Two lithium cells lie side by side with their axes 21.8 mm apart, and a conductor must join the plus end of one to the minus end of the other, both ends in one plane. The plus terminal is 10 mm across, and an insulating ring covers the can's rim around it. The current is about 8 A for most of a flight and 28 A in short peaks; the joint must be permanent and add little heat to the cells, and 90,000 pieces are needed a year.

Resistance decides the section. Copper strip 9 mm wide and 0.3 mm thick has 2.7 mm² of section, so the 21.8 mm between the cells' axes comes to 0.14 mΩ. At 28 A that is 0.11 W, and in steady flight under 0.01 W.

The tab is 30.8 mm long, which carries it 4.5 mm past each axis. Its end so stays within the 10 mm plus terminal, but for the corners, which lie on the insulating ring, and leaves a broad flat for laser welds. At 0.3 mm it is thin enough to weld through without heating the cell deeply.

It is blanked flat from strip in one stroke. The corners have a 2 mm radius, so that they don't cut the insulating ring.

CAD program (CadQuery, mm):

```python
"""Link tab."""

import cadquery as cq

CELL_PITCH = 21.8
TAB_THICK, TAB_WIDE = 0.3, 9

result = (
    cq.Workplane("XY")
    .box(CELL_PITCH + TAB_WIDE, TAB_WIDE, TAB_THICK, centered=(True, True, False))
    .edges("|Z")
    .fillet(2)
)
```
